A pancake machine's exhaust fan blows warm, greasy air out through a filter, which this part holds against the inside of the rear wall while staff slide it in and out from one side; 1,000 a year are needed. Taking the fan's axis on the wall's inner face as the datum, the filter is 118 mm long, 94 mm high and 10 mm thick, and its inner end stops 49 mm past the axis. The wall's opening is 84 mm wide and 80 mm high, and the fan, 92 mm square, has its face 16.5 mm from the wall, with a soft seal 7 mm thick when free to close the space between the fan and this part.

The guide has to be a shallow channel with an air opening, so one strip of 1 mm stainless 304 is laser cut and folded into a hat section. Two flanges, each reaching 11 mm past the channel, lie flat on the wall for spot welds.

Inside, the channel is 95 mm high and 10.5 mm deep. The filter has 1 mm of play in height and 0.5 mm in depth, enough to slide when greasy. At 98 mm long, the guide supports most of the filter and leaves its outer end free.

The front face stands 11.5 mm from the wall, 5 mm from the fan. That squeezes the 7 mm seal by 2 mm, so the fan's air is led through the filter and little passes around it. The air opening is 82 x 74 mm, and the rim left above and below it keeps the filter from tipping toward the fan as it slides. In use the fan's air presses the filter the other way, onto the wall, which laps it by 7 mm above and below the wall's opening.

The part in OpenSCAD (millimetres):

```openscad
// Filter guide, in the machine's axes: x runs toward the side where the filter is drawn out, y from the fan to the wall, z up.
// The fan's axis meets the wall's inner face at (231, 353, 303).

$fn = 96;
eps = 0.01;

T = 1;
BACK = 354;
EXHAUST = [231, 303];
EXHAUST_FILTER_HEIGHT = 94;
FILTER_T = 10;

function polar(r, angle) = r * [cos(angle), sin(angle)];

function heading(p, q) = atan2(q[1] - p[1], q[0] - p[0]);

// The angle by which a path turns left at p.
function turn_at(a, p, b) =
    let (u = p - a, v = b - p)
    atan2(u[0] * v[1] - u[1] * v[0], u[0] * v[0] + u[1] * v[1]);

// The arc of a bend at p, moved to the left of the path; the inner radius is t.
function bend(a, p, b, t, distance) =
    let (
        turn = turn_at(a, p, b),
        start = heading(a, p) + 90,
        r = turn > 0 ? 2 * t : -t,
        centre = p + polar(r / cos(turn / 2), start + turn / 2),
        steps = ceil($fn * abs(turn) / 360)
    )
    [for (i = [0 : steps]) centre - polar(r - distance, start + turn * i / steps)];

// The path moved to its left; rounded corners stay concentric.
function shifted(points, t, distance) =
    let (n = len(points))
    concat(
        [points[0] + polar(distance, heading(points[0], points[1]) + 90)],
        [for (k = [1 : n - 2]) each bend(points[k - 1], points[k], points[k + 1], t, distance)],
        [points[n - 1] + polar(distance, heading(points[n - 2], points[n - 1]) + 90)]
    );

// The section of folded sheet: one face follows the points, and the metal lies to their left.
module folded(points, t = T) {
    back = shifted(points, t, t);
    polygon(concat(
        shifted(points, t, 0),
        [for (k = [len(back) - 1 : -1 : 0]) back[k]]
    ));
}

// Sketch in y and z; the extrusion goes right.
module side(x, length) {
    translate([x, 0, 0])
        rotate([90, 0, 90])
            linear_extrude(length)
                children();
}

module block(x0, x1, y0, y1, z0, z1) {
    translate([x0, y0, z0])
        cube([x1 - x0, y1 - y0, z1 - z0]);
}

y0 = BACK - T;
y1 = BACK - T - FILTER_T - 0.5;
x = EXHAUST[0];
z = EXHAUST[1];
h = EXHAUST_FILTER_HEIGHT / 2 + 0.5;

difference() {
    side(x - 51, 98)
        folded([
            [y0 - T, z + h + 12],
            [y0 - T, z + h + T],
            [y1 - T, z + h + T],
            [y1 - T, z - h - T],
            [y0 - T, z - h - T],
            [y0 - T, z - h - 12]
        ]);
    block(x - 42, x + 40, y1 - T - eps, y1 + eps, z - 37, z + 37);
}
```
